Quick-change nozzles plug into this part, which turns with a hollow motor shaft. Heights count up from the mouth.

- Nozzle: shank 6.485 mm across and 8 mm long; its 10 mm shoulder seats on the mouth.
- Three 2.5 mm balls at 5 mm height, 120° apart, lock it. Their centres lie 4.1 mm from the axis and move out by 0.4 mm. An outer ring pushes them in; they must stay put with no nozzle fitted.
- A sleeve, slid on from above, carries that ring. Bores: 9 mm up to 9.7 mm height, 8.5 mm from 10 to 12.5 mm, then up to 16 mm an 8 mm hole with a flat 3.35 mm from the axis, on the side of one ball. It must be airtight above and below the balls.
- Shaft: ends at 19 mm; bore 6.4 mm with its floor at 24 mm, then M5, 8.5 mm deep. This joint must seal.
- Knock: 30 N sideways, 21 mm below the mouth.
- 5,000 a year.

I turn the body from stainless 303 and grind the socket and neck, because those two fits decide how true the nozzle runs.

The 6.5 mm socket has a 15° lead-in for a nozzle that enters slightly askew. Each ball hole is 2.6 mm wide but narrows to 2.3 mm at the socket, so a ball can look in and not fall through.

Two bands, 9.02 and 8.52 mm across, press into the sleeve on either side of the balls and seal there. Between them the body is relieved to 8.9 mm. A flat on the upper pilot lines up the ball holes before the bands grip.

The 6.395 mm neck centres in the shaft and seats on its floor; an M5 stud pulls it home. A 4.8 mm groove squeezes a 1 mm O-ring by 20%. At that groove the knock gives at most 30 × 44 = 1,320 N·mm, or about 130 MPa, which 303 bears.

The model, in FreeCAD:

```python
"""Holder body. Heights count up from the mouth, but those that end in _Z count from the motor's mounting face, 33 mm above it."""

import FreeCAD as App
import Part
from FreeCAD import Vector
from math import cos, radians, sin, tan

LEAD_IN = 0.3
DRILL_POINT = tan(radians(31))  # depth of a 118 degree point for each mm of radius
SHAFT_D = 8
SHAFT_FRONT_Z = -14
NECK_D = 6.4
NECK_DEPTH = 5
NECK_PLAY = 0.005
PORT_D = 5
NECK_SEAT_Z = SHAFT_FRONT_Z + NECK_DEPTH
HOLDER_Z = -33
SLEEVE_H = 16
SLEEVE_BORE = 9
SLEEVE_STEP_D = 8.5
SLEEVE_STEP = 10
SLEEVE_SHOULDER = 12.5
SLEEVE_PRESS, MOUTH_BAND, WAIST_D = 0.02, 1.4, 8.9  # the sleeve is pressed airtight on two bands, below and above the balls
CLOCK_D = 7.6
CLOCK_FLAT = 3.35
CLOCK_PLAY = 0.02
NECK_TOP = NECK_SEAT_Z - HOLDER_Z
GLAND_D = 4.8
GLAND_W = 1.4
GLAND_LAND = 1
GLAND_AT = NECK_TOP - GLAND_LAND - GLAND_W / 2
HOLDER_STUD_L, THREAD_RELIEF_D, THREAD_RELIEF_W, HOLDER_BORE = 7.2, 3.9, 1.3, 2.5
SOCKET_D, SOCKET_DEPTH, SOCKET_DRILL_D = 6.5, 8.6, 6
ENTRY_L, ENTRY_ANGLE = 1, 15  # lead-in of the socket's mouth
ENTRY = ENTRY_L * tan(radians(ENTRY_ANGLE))
LOCK_H = 5
BALLS = 3
BALL_D = 2.5
BALL_HOLE_D = 2.6
BALL_SEAT_D = 2.3
BALL_SEAT_AT = 3.35
BALL_ANGLES = [k * 360 / BALLS for k in range(BALLS)]


def polar(radius, angle, *height):
    return (radius * cos(radians(angle)), radius * sin(radians(angle)), *height)


def half_section(points):
    """The face that a round piece is revolved from: (radius, height) corners."""
    corners = [Vector(r, 0, h) for r, h in points]
    return Part.Face(Part.makePolygon(corners + corners[:1]))


def turned(points):
    return half_section(points).revolve(Vector(0, 0, 0), Vector(0, 0, 1), 360)


def radial_plane(radius, angle, height):
    """A plane that looks outward from the axis."""
    return App.Placement(Vector(*polar(radius, angle, height)), App.Rotation(Vector(0, 0, 1), Vector(*polar(1, angle, 0))))


def plain_ring(outside, bore, height):
    return Part.makeCylinder(outside / 2, height).cut(Part.makeCylinder(bore / 2, height))


def holder_seat_corners():
    """The sleeve's seat from the mouth up: press band, waist, press band, and the pilot that has the flat."""
    low, waist, high, pilot, edge = (SLEEVE_BORE + SLEEVE_PRESS) / 2, WAIST_D / 2, (SLEEVE_STEP_D + SLEEVE_PRESS) / 2, CLOCK_D / 2, LEAD_IN / 3
    return [(low, 0), (low, MOUTH_BAND), (waist, MOUTH_BAND + LEAD_IN), (waist, SLEEVE_STEP - 2 * LEAD_IN), (high, SLEEVE_STEP - LEAD_IN), (high, SLEEVE_SHOULDER - LEAD_IN),
            (high - edge, SLEEVE_SHOULDER), (pilot, SLEEVE_SHOULDER), (pilot, SLEEVE_H - LEAD_IN), (pilot - LEAD_IN, SLEEVE_H)]


neck, thread, relief, bore, socket, drill = (d / 2 for d in (NECK_D - NECK_PLAY, PORT_D, THREAD_RELIEF_D, HOLDER_BORE, SOCKET_D, SOCKET_DRILL_D))
top, start, edge = NECK_TOP + HOLDER_STUD_L, thread - relief, LEAD_IN / 2
hole, seat = BALL_HOLE_D / 2, BALL_SEAT_D / 2
ball_hole = turned([(0, -BALL_SEAT_AT / 2), (seat, -BALL_SEAT_AT / 2), (seat, 0), (hole, (hole - seat) * DRILL_POINT), (hole, BALL_D), (0, BALL_D)])
body = turned([(socket + ENTRY, 0), *holder_seat_corners(), (neck, SLEEVE_H), (neck, NECK_TOP - edge),
               (neck - edge, NECK_TOP), (relief, NECK_TOP), (relief, NECK_TOP + THREAD_RELIEF_W), (thread, NECK_TOP + THREAD_RELIEF_W),
               (thread, top - start), (relief, top), (bore, top), (bore, SOCKET_DEPTH + (drill - bore) * DRILL_POINT),
               (drill, SOCKET_DEPTH), (socket, SOCKET_DEPTH), (socket, ENTRY_L)])
body = body.cut(plain_ring(SHAFT_D, GLAND_D, GLAND_W).translated(Vector(0, 0, GLAND_AT - GLAND_W / 2)))
body = body.cut(Part.makeBox(CLOCK_D, CLOCK_D, SLEEVE_H - SLEEVE_SHOULDER, Vector(CLOCK_FLAT - CLOCK_PLAY, -CLOCK_D / 2, SLEEVE_SHOULDER)))
# the ball holes narrow at the socket, so that the balls stay when the nozzle is out
for a in BALL_ANGLES:
    body = body.cut(ball_hole.transformed(radial_plane(BALL_SEAT_AT, a, LOCK_H).toMatrix()))

result = body.removeSplitter()
Part.show(result)
```
